Crossed rollers are loaded into a one-piece bearing ring through a radial hole. This part closes the hole and completes the raceway. Radii are from the bearing's axis.

- Hole: 5.5 mm diameter, from the ring's bore at radius 35.5 mm to its rim at 45 mm. Nothing may stand out of the rim.
- Rollers: 3.5 x 3.4 mm, on a 70 mm circle centred on the hole. They run in a 90° V groove whose root relief is 1 mm wide and reaches radius 37.4 mm. Each presses with up to 313 N on a flank, 221 N of it outward.
- Lock: a 2 mm dowel crosses the hole at radius 41.7 mm, parallel to the bearing's axis.
- Seal: a 4 x 1 mm O-ring keeps grease in.

The fitter must be able to align the part with the raceway and pull it out again. We need 3,000 a year.

The inner end is a piece of raceway, so the plug is 100Cr6, turned to 5.49 mm for 0.01 mm of play. Only the V end is hardened; the thread and pin hole stay soft. The V is finished with the plug pinned in its ring, so it curves with the groove and leaves no step for the rollers.

The O-ring groove sits at radius 39 mm, between raceway and pin. It leaves 0.95 mm of steel to the relief and 1.05 mm to the pin hole. Its 4 mm floor leaves 0.75 mm for the 1 mm cord, a 25% squeeze.

The dowel works in double shear: 221 / (2 × 3.14) = 35 MPa.

The outer end is flat under a round rim: it stops 0.1 mm below it at the middle and 0.03 mm at the sides. An M2.5 thread takes a rod to set and draw the plug, and a 0.8 mm slot keys it to that rod in line with the raceway. The 2 mm of thread stops 0.2 mm short of the pin. Its tap drill goes 0.8 mm deeper and opens into the pin hole, but on the outer side; the rollers press the plug's inner side against the pin, and that wall stays whole.

The model, in build123d:

```python
"""Filling plug. Lies along X with the bearing's axis as Z: its inner end is a piece of the raceway, and curves with it."""

from math import radians, sqrt, tan
from build123d import *

RIM_D = 90  # h7
SPIGOT_D = 69  # h6
EDGE, SMALL_EDGE = 0.3, 0.2
M3, M3_PITCH, M3_SINK_D = 3, 0.5, 3.4
TAP_ROOM = 0.8  # drilled beyond the thread
DRILL_POINT = 140
RACE_PCD = 70
ROLLER_D = 3.5
VEE = ROLLER_D / sqrt(2)  # from the roller circle to the root of either groove
RELIEF_W, RELIEF_DEPTH = 1, 2.4  # grinding relief at each root, from the roller circle
OUTER_BORE_D = 2 * RACE_PCD - SPIGOT_D
PLUG_D = 5.5
PLUG_PLAY = 0.01
PLUG_SUNK = 0.1
PULL_D, PULL_PITCH, PULL_L, PULL_SINK_D = 2.5, 0.45, 2, 2.8  # M2.5 for the rod that sets and draws the plug
PLUG_SLOT_W, PLUG_SLOT_DEPTH = 0.8, 0.5  # keys it to that rod, in line with the raceway
PIN_D = 2
PIN_R = 41.7
PIN_SINK_D = PIN_D + 2 * EDGE
PLUG_ORING, PLUG_GROOVE_W, PLUG_GROOVE_R = (4, 1), 1.3, 39  # between the raceway and the pin


def raceway(side, z):
    """Section of a V groove with its relief, at height z: side 1 in the outer ring, -1 in the inner."""
    r, lip = RACE_PCD / 2, RELIEF_W / 2
    steps = ((0, VEE), (VEE - lip, lip), (RELIEF_DEPTH, lip), (RELIEF_DEPTH, -lip), (VEE - lip, -lip), (0, -VEE))
    return [(r + side * out, z - side * up) for out, up in steps]


def turned(points, mode=Mode.ADD):
    """Revolves a section of (radius, height) points about Z."""
    with BuildSketch(Plane.XZ, mode=Mode.PRIVATE) as section:
        with BuildLine():
            Polyline(*points, close=True)
        make_face()
    return revolve(section.sketch, Axis.Z, mode=mode)


def blind_hole(d, depth, sink_d):
    """Section of a drilled hole that goes down from z = 0, with its countersink and the drill's point."""
    point = d / 2 / tan(radians(DRILL_POINT / 2))
    return [(0, 0), (sink_d / 2, 0), (d / 2, (d - sink_d) / 2), (d / 2, -depth), (0, -depth - point)]


def tapped_hole(length, d=M3, pitch=M3_PITCH, sink_d=M3_SINK_D):
    """A blind tapped hole that goes down from z = 0."""
    with BuildPart(mode=Mode.PRIVATE) as hole:
        turned(blind_hole(d - pitch, length + TAP_ROOM, sink_d))
        Cylinder(d / 2, length, align=(Align.CENTER, Align.CENTER, Align.MAX))
    return hole.part


r, end = (PLUG_D - PLUG_PLAY) / 2, RIM_D / 2 - PLUG_SUNK
with BuildPart() as plug:
    with BuildSketch(Plane.YZ.offset(OUTER_BORE_D / 2)):
        Circle(r)
    extrude(amount=end - OUTER_BORE_D / 2)
    chamfer(plug.edges().filter_by(GeomType.CIRCLE), SMALL_EDGE)
    with BuildSketch(Plane.YZ.offset(PLUG_GROOVE_R)):
        Circle(PLUG_D)
        Circle(PLUG_ORING[0] / 2, mode=Mode.SUBTRACT)
    extrude(amount=PLUG_GROOVE_W / 2, both=True, mode=Mode.SUBTRACT)
    turned(raceway(1, 0), Mode.SUBTRACT)
    pull_hole = tapped_hole(PULL_L, PULL_D, PULL_PITCH, PULL_SINK_D).rotate(Axis.Y, 90)
    with Locations((end, 0)):
        add(pull_hole, mode=Mode.SUBTRACT)
        Box(2 * PLUG_SLOT_DEPTH, 2 * PLUG_D, PLUG_SLOT_W, mode=Mode.SUBTRACT)
    with Locations(Pos(PIN_R, 0, -PLUG_D / 2) * Rot(180, 0, 0)):
        CounterSinkHole(PIN_D / 2, PIN_SINK_D / 2, counter_sink_angle=90)

result = plug.part
```
